- Carries a small wheel that feels for drops ahead of a robotic mower's tyre. One design must serve all four corners: 16,000 a year.
- Datum: pivot axis, at the inner lug's face; distances outboard and forward, in mm.
- Pivot: 4 mm pin between lugs 12.6 apart, in a flanged bronze bush 7 outside and 12 long.
- Wheel: 4 mm pin, 56 from the pivot; hub's inboard face 49.7 outboard.
- Swing: from 18.8° above level to 51.8° below.
- Upper stop: a rib 16 to 26 ahead of the pivot; its face passes 6 above the pivot's centre line at 18.8°. For the lower stop there is only the mower's flat underside, 21 above the pivot.
- A magnet, 6 × 5, sits 13 behind the pivot; a spring hooks over the top edge 10 ahead.
- Up to 40 N upward on the wheel. Wet grass and grit.

Pivot and wheel lie in planes almost 50 mm apart, so I crank a flat bar outward by 38 mm. It is blanked from 5 mm stainless 304 and bent on a brake. The holes are drilled and reamed afterwards in a jig, since bending would move them.

A thickness of 5 mm lets the magnet sit flush and gives the bush a firm seat. The bar is 12 mm wide, which meets the upper stop at 18.8°. Behind the pivot it tapers to a heel of 3 mm radius, 22.9 mm back. At 51.8° of drop the heel rises 18 mm and touches the underside, so no further stop is needed.

The offset wheel twists the bar: 40 N × 47 mm = 1.9 N m, about 24 MPa of shear in 12 × 5 mm, which is little for this steel. Top and bottom edges are alike, so the arm turned over serves the other side.

The part in CadQuery (millimetres):

```python
"""Feeler arm. A cranked bar: Z is the pivot and points outboard, X runs along the arm.
z = 0 is the bar's inboard face at the pivot, 6.5 mm outboard of the datum at the inner lug's face."""

import math
import cadquery as cq

FEELER_D = 40
PIVOT_Z = 34
ARM_L = 56
ARM_W = 12
ARM_T = 5
ARM_R = 6.5
ARM_IN, ARM_OUT, ARM_CRANK, HEEL_R, HEEL_MAGNET = 109, 147, 37, 3, 13
FEELER_DROP = 30
ARM_LOW = math.degrees(math.asin((PIVOT_Z - FEELER_D / 2 + FEELER_DROP) / ARM_L))
PIN_BORE = 4
BUSH_D = 7
FEELER_MAGNET = (6, 5)
TUB_UNDER = 55


def polar(r, degrees):
    return r * math.cos(math.radians(degrees)), r * math.sin(math.radians(degrees))


HEEL_L = (TUB_UNDER - PIVOT_Z - HEEL_R) / math.sin(math.radians(ARM_LOW))  # the heel meets the mower's underside at full drop
CRANK = ARM_OUT - ARM_IN


def arm_outline(length, z0):
    """Round at the wheel, tapered to the heel behind the pivot."""
    lean = math.degrees(math.asin((ARM_W / 2 - HEEL_R) / (HEEL_L - 3)))
    (ax, ay), (bx, by), (cx, cy) = polar(ARM_W / 2, 90 + lean), polar(HEEL_R, 90 + lean), polar(ARM_W / 2, 90 + lean / 2)
    return (
        cq.Workplane("XY", origin=(0, 0, z0))
        .moveTo(length, -ARM_W / 2)
        .threePointArc((length + ARM_W / 2, 0), (length, ARM_W / 2))
        .lineTo(-3, ARM_W / 2)
        .threePointArc((cx - 3, cy), (ax - 3, ay))
        .lineTo(bx - HEEL_L, by)
        .threePointArc((-HEEL_L - HEEL_R, 0), (bx - HEEL_L, -by))
        .lineTo(ax - 3, -ay)
        .threePointArc((cx - 3, -cy), (-3, -ARM_W / 2))
        .close()
    )


def bend(x, z):
    return cq.selectors.NearestToPointSelector((x, 0, z))


x0, x1 = -HEEL_L - 10, ARM_L + 10
bar = (
    cq.Workplane("XZ")
    .polyline([
        (x0, 0), (ARM_CRANK + ARM_T, 0), (ARM_CRANK + ARM_T, CRANK), (x1, CRANK),
        (x1, CRANK + ARM_T), (ARM_CRANK, CRANK + ARM_T), (ARM_CRANK, ARM_T), (x0, ARM_T),
    ])
    .close()
    .extrude(ARM_W / 2 + 1, both=True)
    .edges(bend(ARM_CRANK, ARM_T)).fillet(ARM_R)
    .edges(bend(ARM_CRANK + ARM_T, 0)).fillet(ARM_R + ARM_T)
    .edges(bend(ARM_CRANK + ARM_T, CRANK)).fillet(ARM_R)
    .edges(bend(ARM_CRANK, CRANK + ARM_T)).fillet(ARM_R + ARM_T)
)

arm = (
    bar.intersect(arm_outline(ARM_L, -1).extrude(CRANK + 11))
    .copyWorkplane(cq.Workplane("XY", origin=(0, 0, ARM_T)))
    .pushPoints([(0, 0)])
    .hole(BUSH_D, ARM_T)
    .pushPoints([(-HEEL_MAGNET, 0)])
    .hole(FEELER_MAGNET[0] + 0.1, ARM_T)
    .copyWorkplane(cq.Workplane("XY", origin=(0, 0, CRANK + ARM_T)))
    .pushPoints([(ARM_L, 0)])
    .hole(PIN_BORE, ARM_T)
)

result = arm
```
